On the right side of a soldering robot's moving head sits the drive that pushes solder wire. It needs a housing that holds it off the head and covers its motor.

Datum: the motor's axis, with y rearward and z up. Depth is measured from the head's side.

- Drive plate: 56.4 x 67 mm and 8 mm thick, from y = -22.2 to 34.2 and z = -39.5 to 27.5. Its outer face is 50 mm from the head. Its top and bottom edges have M3 threads at y = -7 and 26, 46 mm from the head.
- Motor: 42.3 mm square, reaching 34 mm behind the plate, with its plug to the rear.
- Head: M4 threads at y = -13 and 25, z = -30 and 18.
- Motor and sensor leads leave to the rear in a grommet for a 12 mm hole. The iron's cord is clipped on there too, with one M3 screw.
- Flux spatter is wiped off with solvent.
- 300 a year.

The drive plate itself can close the front, so the housing is a pan with its floor on the head and four 50 mm walls. Outside it measures 60 x 70 mm. The plate goes in between the walls with 0.3 mm of play at each end of y, but with none at top and bottom, which stand 67 mm apart. If these two lean in, they are sprung apart by hand: 0.4 mm at the edge takes about 30 N on each. Four M3 screws through top and bottom then hold the plate. The motor ends 6.5 mm short of the floor, and the 13 mm between it and the rear wall take its plug.

The box is screwed to the head first, through four 4.5 mm holes in the floor, while the front is still open. The drive then goes in as one unit.

The rear wall has a 12 mm hole for the leads' grommet and a 4.2 mm hole for a press-in nut that holds the cord's clip. The nut must be the hardened kind for stainless sheet, as a plain steel one doesn't bite into 304.

It is laser cut from 1.5 mm stainless 304, folded and polished. Solvent would attack paint in time, and bare stainless can be wiped as often as needed.

The model, in OpenSCAD:

```openscad
// Feeder box. x = 0 is its open edge, level with the drive plate's outer face; the head's side is x = -50.

$fn = 96;
eps = 0.01;

SHEET = 1.5;
BEND_R = 1.5;
SEAM = 0.3;
BEND = SHEET + BEND_R;
CLEAR_3 = 3.4;
CLEAR_4 = 4.5;
CLINCH_HOLE_3 = 4.2;
SMALL_GROMMET_HOLE = 12;

FEEDER_D = 50;
FEEDER_Y = [-24, 36];
FEEDER_Z = [-41, 29];
FEEDER_T = 8;
FEEDER_MOUNTS = [for (y = [-13, 25], z = [-30, 18]) [-FEEDER_D, y, z]];
FEEDER_SCREW_Y = [-7, 26];
FEEDER_GROMMET = [-36, FEEDER_Y[1], 0];
FEEDER_CLIP = [-27.5, FEEDER_Y[1], -28];

// Rotations that point a drill into the face that looks each way.
LEFT = [0, 90, 0];
BACK = [90, 0, 0];
UP = [180, 0, 0];
DOWN = [0, 0, 0];

// A rectangle with its two lower corners rounded.
module trough(span, bottom, top, r) {
    hull() {
        for (x = [span[0] + r, span[1] - r])
            translate([x, bottom + r]) circle(r);
        translate([span[0], bottom + r])
            square([span[1] - span[0], top - bottom - r]);
    }
}

// The section of a bent sheet, with a wall at each end of the span.
module folded(span, wall) {
    difference() {
        trough(span, 0, wall, BEND);
        trough([span[0] + SHEET, span[1] - SHEET], SHEET, wall + 1, BEND_R);
    }
}

module block(xs, ys, zs) {
    translate([xs[0], ys[0], zs[0]])
        cube([xs[1] - xs[0], ys[1] - ys[0], zs[1] - zs[0]]);
}

// Round holes into the face that looks along way.
module pierce(way, points, d, depth = SHEET) {
    for (p = points)
        translate(p) rotate(way) translate([0, 0, -eps])
            cylinder(h = depth + 2 * eps, d = d);
}

// A sheet pan with its outside on z = 0; the walls at the ends of x close the corners.
module tray(xs, ys, wall) {
    translate([0, ys[1] - BEND, 0]) rotate([90, 0, 0])
        linear_extrude(ys[1] - ys[0] - 2 * BEND) folded(xs, wall);
    translate([xs[0] + BEND, 0, 0]) rotate([90, 0, 90])
        linear_extrude(xs[1] - xs[0] - 2 * BEND) folded(ys, wall);

    for (x = [xs[0], xs[1] - SHEET])
        block([x, x + SHEET], ys, [BEND + SHEET, wall]);
    for (y = [ys[0], ys[1] - SHEET])
        block([xs[0] + SHEET + SEAM, xs[1] - SHEET - SEAM], [y, y + SHEET], [BEND + SHEET, wall]);
}

difference() {
    translate([-FEEDER_D, 0, 0]) rotate([90, 0, 90])
        tray(FEEDER_Y, FEEDER_Z, FEEDER_D);

    pierce(LEFT, FEEDER_MOUNTS, CLEAR_4);
    pierce(DOWN, [for (y = FEEDER_SCREW_Y) [-FEEDER_T / 2, y, FEEDER_Z[0]]], CLEAR_3);
    pierce(UP, [for (y = FEEDER_SCREW_Y) [-FEEDER_T / 2, y, FEEDER_Z[1]]], CLEAR_3);
    pierce(BACK, [FEEDER_GROMMET], SMALL_GROMMET_HOLE);
    pierce(BACK, [FEEDER_CLIP], CLINCH_HOLE_3);
}
```
